A robot's elbow joins forearm to upper arm and houses gearing for the wrist. Datum, mm: forearm axis F; elbow axis E crosses 225 below it. Y runs rearward from E, X right from F. Bolt circles straddle the axes.

- Forearm: Y −630, pilot 190, twelve M10 on 230.
- Elbow reducer: X 45, spigot 284 × 49, sixteen M12 on 304.
- Its motor: X −80, pilot 114.3, four M12 on 200; shared grease.
- Gears, Y 153–175: 176 wheel on F, 102 pinion 135 left.
- Wheel's bearing 100 × 16, from Y 134; seal 70 × 90 × 10 ahead.
- Gear cover, Y 180: M6 on 208 about F at −105, −55, −5, 45, 105°; on 140 about the pinion at 105, 180, 255°. Dowels 6 at 75°, 218°.
- 75 shaft along F.
- Hose bracket: X −80, Y −210, 10 above E, four M12 on 80.
- Five M10 threads on top.
- 12,250 N m about E.
- 100 yearly.

Three rooms have to stay apart: grease for the elbow reducer, grease for the gears, and a dry passage for the shaft. One cored sand casting in ductile iron gives all three without welds to seal. It parts in the plane X 0, with about 1.5° of draft, and most of its walls are 12 mm.

The reducer's barrel has a radius of 172 mm. That leaves 30 mm of iron round the 284 bore and 20 mm outside the bolt circle. Sixteen M12 at 60 kN hold 16 × 60 × 0.12 × 152 = 17,500 N m by friction, over the 12,250 asked.

Motor threads end 15 mm deep in a floor of 25, so no grease creeps out along them. The gear chamber has a 16 mm rim for the cover's M6 threads and seal face. Bores and faces are milled after casting, because gear centres and bearing fits cannot be left to the sand.

The model, in CadQuery:

```python
"""Elbow housing.

The origin lies on F, 1730 ahead of E, so the brief's Y 0 is y 1730 here. Looking rearward, x runs right; z runs up from F.
J3 is the joint about E, and J4 the one about F.
"""

import math
import cadquery as cq

PITCH = {6: 1, 10: 1.5, 12: 1.75}


class Holes:
    """Like holes; each place is a mouth, with z out of the metal."""

    def __init__(self, places, d, depth, pitch=0, blind=False):
        self.places, self.d, self.depth, self.pitch, self.blind = places, d, depth, pitch, blind


class Seat:
    """A machined round: a bore with a lead-in, depth under its mouth; or with no depth a face, cleared to rise."""

    def __init__(self, at, d, depth=0, rise=14, lead_in=True):
        self.at, self.d, self.depth, self.rise, self.lead_in = at, d, depth, rise, lead_in


def polar(r, angle, centre=(0, 0)):
    return centre[0] + r * math.cos(math.radians(angle)), centre[1] + r * math.sin(math.radians(angle))


def ring(d, count, centre=(0, 0)):
    """A bolt circle: so many holes straddling the axes, or holes at the angles listed."""
    angles = [(k + 0.5) * 360 / count for k in range(count)] if isinstance(count, int) else count
    return [polar(d / 2, angle, centre) for angle in angles]


def row(count, pitch, middle=0):
    return [middle + (k - (count - 1) / 2) * pitch for k in range(count)]


def grid(first, second):
    return [(u, v) for u in first for v in second]


def toward(face):
    return cq.Vector(*[int(face[0] + "1") * (axis == face[1]) for axis in "XYZ"])


def on(face, level, points):
    """Places on the face that looks along "+X", "-Z" and so on; points give the other two coordinates."""
    k = "XYZ".index(face[1])
    x_dir = cq.Vector(0, 1, 0) if k == 0 else cq.Vector(1, 0, 0)
    return [cq.Location(cq.Plane(cq.Vector(*p[:k], level, *p[k:]), x_dir, toward(face))) for p in points]


def at(face, level, point=(0, 0)):
    return on(face, level, [point])[0]


def tapped(places, size, depth, blind=True):
    return Holes(places, size, depth, PITCH[size], blind)


def reamed(places, d, depth):
    return Holes(places, d, depth, blind=True)


def mastering(frame, angle, r, z):
    """One of a pair of holes across a joint: a gauge's two pins enter them when the axis stands at its reference"""
    return reamed([frame * cq.Location((0, 0, 0), (0, 0, 1), angle) * at("+X", r + 2, (0, z))], 6, 12)


def relief(place, d, depth):
    """A plain bore under a seat."""
    return Seat(place, d, depth, lead_in=False)


def grown(circles, by):
    return [(u, v, r + by) for u, v, r in circles]


ELBOW_OFFSET = 225
FOREARM = 1730
ARM_FACE = 125  # the upper arm's inner face, right of the arm's plane
ELBOW = (FOREARM, -ELBOW_OFFSET)
STOCK, DRAFT = 3, 1.5  # castings
LEAN = math.tan(math.radians(DRAFT))
REACH = 250  # beyond the casting's sides, from the parting
LEAD_IN = 0.8  # at the mouth of each milled bore
PILOT = 6  # a reducer's output in its link
TOOLING = 8  # holes that hold a casting on the machine's table, and drain it
NIPPLE, NIPPLE_PITCH = 8, 1  # each grease bath has a nipple, and a plug that is taken out while it is filled
MOTOR_PILOT, MOTOR_CIRCLE = 114.3, 200
R3_SPIGOT, R3_BACK, R3_CIRCLE = 284, 86, 304
B6914 = (70, 100, 16)
SEAL_70 = (70, 90, 10)
MOTOR_THREAD, MOTOR_BOSS = 15, 25  # the large motors' screws end blind, short of the grease
R3_AT, J3_MARK = at("-X", ARM_FACE + PILOT, ELBOW), 112.5
ELBOW_FRONT, ELBOW_BACK, ELBOW_WALL, ELBOW_BARREL, J3_MOTOR_FACE = 1100, 1910, 12, 172, -80
ELBOW_ROWS = [(1112, -116, 116, -116, 116, 2), (1170, -124, 124, -116, 116, 2.3), (1280, -160, 130, -104, 104, 3), (1420, -250, 142, -80, 84, 4),
              (1560, -322, 150, -70, 72, 4), (1720, -322, 142, -70, 70, 4), (1800, -250, 124, -70, 70, 3.5), (1868, -98, 104, -70, 70, 3)]  # y, then z and x from and to
R3_SEAT = ARM_FACE + PILOT - R3_BACK
J4_MODULE, J4_PINION_TEETH, J4_TEETH = 2, 49, 86
J4_MOTOR = (-J4_MODULE * (J4_PINION_TEETH + J4_TEETH) / 2, 0)
CHAMBER, CHAMBER_RIM, CHAMBER_FLOOR = [(0, 0, 112), (*J4_MOTOR, 78)], 16, 1876
CHAMBER_SCREWS = [*ring(208, [-105, -55, -5, 45, 105]), *ring(140, [105, 180, 255], J4_MOTOR)]
CHAMBER_DOWELS = [*ring(208, [75]), *ring(140, [218], J4_MOTOR)]
J4_BEARING_FLOOR = CHAMBER_FLOOR + 4 - B6914[2]
CHAMBER_NIPPLES = grid([-160], row(2, 60))
J3_NIPPLES = ring(212, (-90, 0), ELBOW)
FOREARM_BOLTS, FOREARM_PILOT, FOREARM_FLANGE_R = ring(230, 12), 190, 128
CHANNEL_PAD, CHANNEL_PAD_R = (1520, -215), 62
CHANNEL_BOLTS = ring(80, 4, CHANNEL_PAD)
ELBOW_STEPS = [  # its top rises in hollow, faceted steps: y from and to, half width, shoulder, half width of the flat, top, radius of the edges
    (1305, 1460, 90, 90, 46, 144, 6), (1420, 1690, 94, 112, 62, 156, 6), (1655, 1730, 98, 104, 44, 166, 60), (1700, 1762, 102, 106, 46, 174, 60)]
ELBOW_GABLE, ELBOW_GABLE_Y = [(60, -40), (108, 10, 8), (108, 100, 8), (0, 208, 10)], (1750, 1770)
TOP_BOSSES = [(0, 1610, 160), *[(x, 1455, 159) for x in row(2, 84)], *[(x, 1345, 148) for x in row(2, 52)]]  # x, y, top: seats for the user's equipment
ELBOW_RIB, ELBOW_RIB_SIZE, ELBOW_RIB_ENDS = (1118, 91), (24, 162), (-124, 30)  # the cross bracket on its flange: centre and size in y and z; x
ELBOW_CUTS = [
    Seat(at("-Y", ELBOW_FRONT), 280), Seat(at("-Y", ELBOW_FRONT), FOREARM_PILOT, 10),
    Seat(at("+Y", ELBOW_BACK, (-50, 0)), 350), Seat(at("+Y", CHAMBER_FLOOR + 4), 140, rise=8), Seat(at("+Y", CHAMBER_FLOOR + 4), B6914[1], B6914[2]),
    Seat(at("+Y", J4_BEARING_FLOOR), SEAL_70[1], SEAL_70[2] + 1), relief(at("+Y", J4_BEARING_FLOOR - SEAL_70[2] - 1), 80, 5),
    Seat(at("+X", R3_SEAT, ELBOW), 2 * ELBOW_BARREL + 4, rise=80), Seat(at("+X", R3_SEAT, ELBOW), R3_SPIGOT, 52),
    Seat(at("-X", J3_MOTOR_FACE, ELBOW), 262, rise=8), Seat(at("-X", J3_MOTOR_FACE, ELBOW), MOTOR_PILOT, 26),
    Seat(at("-X", J3_MOTOR_FACE, CHANNEL_PAD), 140, rise=8),
]
ELBOW_HOLES = [
    tapped(on("-Y", ELBOW_FRONT, FOREARM_BOLTS), 10, 18),
    tapped(on("+Y", ELBOW_BACK, CHAMBER_SCREWS), 6, 14),
    tapped(on("+X", R3_SEAT, ring(R3_CIRCLE, 16, ELBOW)), 12, 24),
    tapped(on("-X", J3_MOTOR_FACE, ring(MOTOR_CIRCLE, 4, ELBOW)), 12, MOTOR_THREAD),
    tapped(on("-X", J3_MOTOR_FACE, CHANNEL_BOLTS), 12, 23),
    *[tapped(on("+Z", z, [(x, y)]), 10, 20, False) for x, y, z in TOP_BOSSES],
    mastering(R3_AT, J3_MARK, ELBOW_BARREL, 101), reamed(on("+Y", ELBOW_BACK, CHAMBER_DOWELS), 6, 8),
    Holes(on("-X", J3_MOTOR_FACE, J3_NIPPLES), NIPPLE, MOTOR_BOSS, NIPPLE_PITCH),
]
ELBOW_TOOLING = [
    Holes(on("-Y", CHAMBER_FLOOR - 24, CHAMBER_NIPPLES), NIPPLE, 24, NIPPLE_PITCH),
    *[Holes(on(face, int(face[0] + "100"), [(1330, -90), (1345, 65), (1630, 80), (1450, -170)]), TOOLING, 60) for face in ("+X", "-X")],
]


def outline(corners):
    """A sketch through corners (u, v), or (u, v, radius) where one is rounded."""
    sketch = cq.Sketch().polygon([corner[:2] for corner in [*corners, corners[0]]])
    for u, v, *radius in corners:
        if radius:
            sketch = sketch.reset().vertices(cq.selectors.NearestToPointSelector((u, v, 0))).fillet(*radius)
    return sketch.reset()


def disc(radius, centre=(0, 0)):
    return cq.Sketch().push([centre]).circle(radius).reset()


def wrap(circles):
    """The outline of a band round circles (u, v, radius), listed anticlockwise."""
    pairs = list(zip(circles, [*circles[1:], circles[0]]))
    normals = [math.degrees(math.atan2(b[1] - a[1], b[0] - a[0]) - math.acos((a[2] - b[2]) / math.dist(a[:2], b[:2]))) for a, b in pairs]
    sketch = cq.Sketch()
    for (a, b), before, after in zip(pairs, [normals[-1], *normals], normals):
        sketch = sketch.arc(*[polar(a[2], before + (after - before) % 360 * k / 2, a) for k in range(3)])
        sketch = sketch.segment(polar(a[2], after, a), polar(b[2], after, b))
    return sketch.assemble().reset()


def slab(sketch, axis, low, high):
    """Extrudes a sketch along an axis; the sketch's u and v are the other two coordinates."""
    plane, way = {"X": ("YZ", 1), "Y": ("XZ", -1), "Z": ("XY", 1)}[axis]
    origin = tuple(low if name == axis else 0 for name in "XYZ")
    return cq.Workplane(plane, origin=origin).placeSketch(sketch).extrude(way * (high - low))


def turn(corners, place):
    """Revolves corners (radius, z) about a place's z."""
    return cq.Workplane("XZ").placeSketch(outline(corners)).revolve(360, (0, 0, 0), (0, 1, 0)).solids().val().moved(place)


def first_drill(holes):
    return round(holes.d - holes.pitch + 0.01, 1) if holes.pitch else round(holes.d - 0.2, 1)


def drilled_depth(holes):
    """To the end of the full diameter: a blind thread has two pitches of drilled hole under it."""
    return holes.depth + 2 * holes.pitch * holes.blind


def drill(body, tables):
    for holes in tables:
        r, point = holes.d / 2, first_drill(holes) / 2
        floor = [(point, -holes.depth), (point, -drilled_depth(holes)), (0, -drilled_depth(holes) - 0.6 * point)] if holes.blind else [(0, -holes.depth)]
        hole = turn(list(dict.fromkeys([(0, 0), (r, 0), (r, -holes.depth), *floor])), cq.Location())
        body = body.cut(cq.Compound.makeCompound([hole.moved(place) for place in holes.places]))
    return body


def machine(body, seats):
    for seat in seats:
        r = seat.d / 2
        if seat.depth:
            corners = [(0, -seat.depth), (r, -seat.depth), *([(r, -LEAD_IN), (r + LEAD_IN, 0)] if seat.lead_in else [(r, 0)]), (0, 0)]
        else:
            corners = [(0, 0), (r, 0), (r, seat.rise), (0, seat.rise)]
        body = body.cut(turn(corners, seat.at))
    return body


def lying(sketch, axis, low, high, draft=DRAFT):
    """A prism that lies in the parting, at x 0; its ends lean in from there."""
    along = toward("+" + axis)
    lean = math.tan(math.radians(draft)) * REACH
    wedge = (
        cq.Workplane(cq.Plane(cq.Vector(0, 0, 0), along, along.cross(cq.Vector(1, 0, 0))))
        .polyline([(low, 0), (low + lean, -REACH), (high - lean, -REACH), (high, 0), (high - lean, REACH), (low + lean, REACH)])
        .close()
        .extrude(2500, both=True)
    )
    return slab(sketch, axis, low - 1, high + 1).intersect(wedge)


def standing(sketch, place, height):
    """A boss along the pull, which narrows from its foot at the place."""
    return cq.Workplane("XY").placeSketch(sketch).extrude(height, taper=DRAFT).solids().val().moved(place)


def last_within(values, limit):
    """The index of the last of some rising values that is not above the limit."""
    return sum(value <= limit for value in values) - 1


def section(y, z0, z1, x0, x1, power, slope):
    """A link's outline at y: widest at the parting, an ellipse at power 2 and nearly square at 6."""
    z, half, edges = (z0 + z1) / 2, (z1 - z0) / 2, []
    for high in (x1, x0):
        lean = slope * abs(high)
        turns = [k * math.pi / 400 for k in range(401)]
        rise = [abs(math.sin(t)) ** (2 / power) if 0 < k < 400 else 0 for k, t in enumerate(turns)]
        fine = [cq.Vector(high * r, y, z + (half - lean * r) * math.copysign(abs(math.cos(t)) ** (2 / power), math.cos(t))) for t, r in zip(turns, rise)]
        run = [0]
        for a, b in zip(fine, fine[1:]):
            run.append(run[-1] + (b - a).Length)
        spots = [(last_within(run, run[-1] * k / 12), run[-1] * k / 12) for k in range(1, 12)]
        points = [fine[0], *(fine[i] + (fine[i + 1] - fine[i]) * ((s - run[i]) / (run[i + 1] - run[i])) for i, s in spots), fine[-1]]
        ways = [cq.Vector(way * high, 0, -lean).normalized() * (run[-1] / 12) for way in (1, -1)]
        edges.append(cq.Edge.makeSpline(points, ways, parameters=list(range(13)), scale=False))
    return cq.Wire.assembleEdges(edges)


def evened(rows, first, last, count=16):
    """Rows at even steps, on curves that pass through the given ones and never overshoot them."""
    rates = [[(v - u) / (b[0] - a[0]) for u, v in zip(a, b)] for a, b in zip(rows, rows[1:])]
    slopes = [rates[0], *([2 * p * q / (p + q) if p * q > 0 else 0 for p, q in zip(a, b)] for a, b in zip(rates, rates[1:])), rates[-1]]
    for x in row(count, (last - first) / (count - 1), (first + last) / 2):
        k = min(max(last_within([r[0] for r in rows], x), 0), len(rows) - 2)
        h = rows[k + 1][0] - rows[k][0]
        t = (x - rows[k][0]) / h
        ends = list(zip(rows[k], rows[k + 1], slopes[k], slopes[k + 1]))
        yield ([(1 + 2 * t) * (1 - t) ** 2 * a + t * (1 - t) ** 2 * h * p + t * t * (3 - 2 * t) * b + t * t * (t - 1) * h * q for a, b, p, q in ends],
               [6 * t * (1 - t) * (b - a) / h + (1 - t) * (1 - 3 * t) * p + t * (3 * t - 2) * q for a, b, p, q in ends])


def flowing(rows, wall=0, ends=None):
    """Lofts a link along y through rows (y, z from and to, x from and to, power); with a wall, the room in it."""
    sections = []
    for (y, *sides, power), (_, *slopes, _) in evened(rows, *(ends or (rows[0][0], rows[-1][0]))):
        inner = [side + way * wall * math.hypot(1, slope) for side, slope, way in zip(sides, slopes, (1, -1, 1, -1))]
        sections.append(section(y, *inner, power, LEAN * math.hypot(1, max(map(abs, slopes[:2])))))
    return cq.Workplane(obj=cq.Solid.makeLoft(sections))


def both_sides(half):
    """A sketch from its right half's corners."""
    return outline(half + [(-u, *rest) for u, *rest in half[::-1] if u])


def elbow_steps(wall=0):
    for low, high, wide, shoulder, flat, top, radius in ELBOW_STEPS:
        r = max(radius - wall, 5)
        half = [(0, wall - 52), (wide - 40 - wall / 2, wall - 50), (wide - wall, 10 + 0.3 * wall, 8), (wide - wall, shoulder - 0.4 * wall, r), (flat - 0.4 * wall, top - wall - flat * LEAN, r), (0, top - wall)]
        yield lying(both_sides(half), "Y", low + wall, high - wall)


def elbow_outside():
    body = flowing(ELBOW_ROWS)
    for step in elbow_steps():
        body = body.union(step)
    body = (
        body.union(lying(both_sides(ELBOW_GABLE), "Y", *ELBOW_GABLE_Y))
        .union(lying(disc(FOREARM_FLANGE_R), "Y", ELBOW_FRONT - STOCK - 2.5, ELBOW_FRONT + 36))
        .union(lying(wrap(CHAMBER), "Y", CHAMBER_FLOOR - 24, ELBOW_BACK + STOCK + 2.8, draft=1))
        .union(turn([(0, J3_MOTOR_FACE - STOCK), (124, J3_MOTOR_FACE - STOCK), (125, -76), (ELBOW_BARREL - 2, -75, 10), (ELBOW_BARREL, 0),
                     (ELBOW_BARREL - 1.5, R3_SEAT + STOCK), (0, R3_SEAT + STOCK)], at("+X", 0, ELBOW)))
        .union(standing(disc(CHANNEL_PAD_R), at("-X", -30, CHANNEL_PAD), STOCK - J3_MOTOR_FACE - 30))
    )
    rib = cq.Sketch().rect(*ELBOW_RIB_SIZE).vertices().fillet(6).reset()
    for end in ELBOW_RIB_ENDS:
        body = body.union(standing(rib, at("+X" if end > 0 else "-X", 0, ELBOW_RIB), abs(end)))
    for x, y, top in TOP_BOSSES:
        boss = wrap([(math.copysign(0.5, -x), y, 18), (x, y, 16)]) if x else disc(18, (0, y))
        body = body.union(lying(boss, "Z", 100, top))
    return body


def elbow_room():
    """Three rooms: the dry body with the tube shafts, the J3 reducer's barrel, and the J4 gears' chamber."""
    room = flowing(ELBOW_ROWS, ELBOW_WALL, (ELBOW_FRONT + 30, CHAMBER_FLOOR - 26))
    for step in elbow_steps(ELBOW_WALL):
        room = room.union(step)
    return (
        room.cut(slab(disc(ELBOW_BARREL + 10, ELBOW), "X", -100, 100))
        .cut(slab(disc(CHANNEL_PAD_R - 8, CHANNEL_PAD), "X", J3_MOTOR_FACE, J3_MOTOR_FACE + 36))
        .union(lying(disc(FOREARM_PILOT / 2 - STOCK), "Y", ELBOW_FRONT - 50, ELBOW_FRONT + 40))
        .union(standing(disc(R3_SPIGOT / 2 - STOCK), at("+X", J3_MOTOR_FACE + MOTOR_BOSS, ELBOW), 110 - J3_MOTOR_FACE - MOTOR_BOSS))
        .union(lying(wrap(grown(CHAMBER, -CHAMBER_RIM)), "Y", ELBOW_BACK - 10, ELBOW_BACK + 45))
        .union(slab(wrap(grown(CHAMBER, -CHAMBER_RIM)), "Y", CHAMBER_FLOOR, ELBOW_BACK + 20))
        .cut(slab(disc(62), "Y", CHAMBER_FLOOR - 1, CHAMBER_FLOOR + 4 + STOCK))
    )


def make_elbow_housing():
    casting = elbow_outside().cut(elbow_room())
    return drill(machine(casting, ELBOW_CUTS), ELBOW_HOLES + ELBOW_TOOLING)


result = make_elbow_housing()
```
